Owners lift a pool cleaner's debris basket out by this part, up to 1.3 kg with wet leaves. It turns on two 3 mm spring pins on one fore-and-aft axis, which enter pads on the basket's rim facing outward, 129.3 mm apart. It must stay upright by itself and fold flat to either side. Folded, it has 8.6 mm of room above the axis at the front, under the closed lid, and more toward the rear; 118 mm is free to each side. On its way down it passes through the shell's opening, which narrows toward the rear: in line with the rear pad's face its edge is only 90 mm to each side, 36 mm above the axis. A collar on the rim, 95 mm to each side at most, must pass inside the handle. It lives in chlorinated water, and 150,000 are made every year.

Folding flat round the collar sets the shape: an arch whose legs stand outside the pads, 139 mm overall, with a reach of 103 mm. That passes the collar and leaves room for a hand. The rear corner is rounded to 20 mm, more than the front one, so that the handle swings through the shell's opening; at the closest, a little ahead of the rear pad's face, it clears the edge by only 1.3 mm. At the pivots it is 16 mm wide and rounded, so it turns freely and lies 8 mm above the axis when folded.

PP stands chlorine and is cheap to mould. The grip is 7 mm deep. Taken as a beam on its two legs, 13 N in the middle gives 13 x 139 / 4 = 450 N mm and, in the grooved section, about 6.5 MPa, far below what PP bears.

Solid, it would sink and cool slowly, so two grooves run up the legs and along the top, leaving three ribs. Short webs cross the grooves in the grip. The pin holes are 2.98 mm, tight on the spring pins, whose friction holds the handle upright without a catch.

The part in FreeCAD (millimetres):

```python
"""Basket handle, upright. The pins' axis is at x = 0, z = 0; y runs rearward from the cleaner's front axle, 101.3 ahead of the front leg."""

import math
import FreeCAD as App
import Part
from FreeCAD import Vector

DRAFT, FINE_DRAFT = 1, 0.6  # degrees: on the legs' faces below the pivots; on all other drafted faces
PIN_TIGHT = 2.98
HANDLE_W = 16
HANDLE_Y = (101.3, 240.2)
HANDLE_LEG = 4.4
HANDLE_REACH = 103
HANDLE_BAR = 7
HANDLE_CORNERS, HANDLE_GROOVE, HANDLE_GROOVE_X, HANDLE_WEBS = (14, 20), 2.4, 2.7, range(123, 216, 13)


def lean(height, degrees=DRAFT):
    return abs(height) * math.tan(math.radians(degrees))


def across(side_view, x0, x1):
    """A side view (y, z), drawn out along x."""
    spots = [Vector(x0, y, z) for y, z in side_view]
    return Part.Face(Part.makePolygon(spots + spots[:1])).extrude(Vector(x1 - x0, 0, 0))


def rib(y, t, z0, z1):
    """A drafted rib across the handle at y, t thick at its root z0."""
    root, tip = t / 2, t / 2 - lean(z1 - z0, FINE_DRAFT)
    return across([(y - root, z0), (y + root, z0), (y + tip, z1), (y - tip, z1)], -HANDLE_W, HANDLE_W)


def handle_arch(leg, bar, half=HANDLE_W):
    """The handle's side view, less leg at its legs and bar at its top; z is 0 at the pivots."""
    (y0, y1), top = HANDLE_Y, HANDLE_REACH - bar
    slope, foot = lean(top, FINE_DRAFT), leg + lean(HANDLE_W) * (-1 if leg else 1)
    front, rear = y0 + leg + slope, y1 - leg - slope
    arch = across([(y0 + foot, -HANDLE_W), (y1 - foot, -HANDLE_W), (y1 - leg, 0), (rear, top), (front, top), (y0 + leg, 0)], -half, half)
    for y, r in zip((front, rear), HANDLE_CORNERS):
        corner = [e for e in arch.Edges if e.CenterOfMass.distanceToPoint(Vector(0, y, top)) < 0.01]
        arch = arch.makeFillet(r - leg * 1.2, corner)
    return arch


def handle_width():
    r = HANDLE_W / 2
    top = HANDLE_REACH + 2
    tip = r - lean(top, FINE_DRAFT)
    left, right = Vector(-r, 90, 0), Vector(r, 90, 0)
    top_right, top_left = Vector(tip, 90, top), Vector(-tip, 90, top)
    wire = Part.Wire([
        Part.Arc(left, Vector(0, 90, -r), right).toShape(),
        Part.LineSegment(right, top_right).toShape(),
        Part.LineSegment(top_right, top_left).toShape(),
        Part.LineSegment(top_left, left).toShape(),
    ])
    return Part.Face(wire).extrude(Vector(0, 170, 0))


def handle_groove(x):
    """A groove's full section at x, HANDLE_GROOVE wide at z = 60, which widens upward by the draft."""
    z0, z1 = 12, HANDLE_REACH + 1
    low = HANDLE_GROOVE / 2 - lean(60 - z0, FINE_DRAFT)
    high = HANDLE_GROOVE / 2 + lean(z1 - 60, FINE_DRAFT)
    spots = [Vector(x - low, 90, z0), Vector(x + low, 90, z0), Vector(x + high, 90, z1), Vector(x - high, 90, z1)]
    return Part.Face(Part.makePolygon(spots + spots[:1])).extrude(Vector(0, 160, 0))


handle = handle_arch(0, 0).cut(handle_arch(HANDLE_LEG, HANDLE_BAR)).common(handle_width())

# grooves between its three ribs, with webs across them in the grip
core = handle_arch(1.8, HANDLE_BAR - 2.8)
webs = [rib(y, 1.6, HANDLE_REACH - HANDLE_BAR, HANDLE_REACH + 2) for y in HANDLE_WEBS]
for x in (-HANDLE_GROOVE_X, HANDLE_GROOVE_X):
    groove = handle_groove(x).cut(core)
    for web in webs:
        groove = groove.cut(web)
    handle = handle.cut(groove)

handle = handle.cut(Part.makeCylinder(PIN_TIGHT / 2, 160, Vector(0, 90, 0), Vector(0, 1, 0)))

result = handle.removeSplitter()
Part.show(result)
```
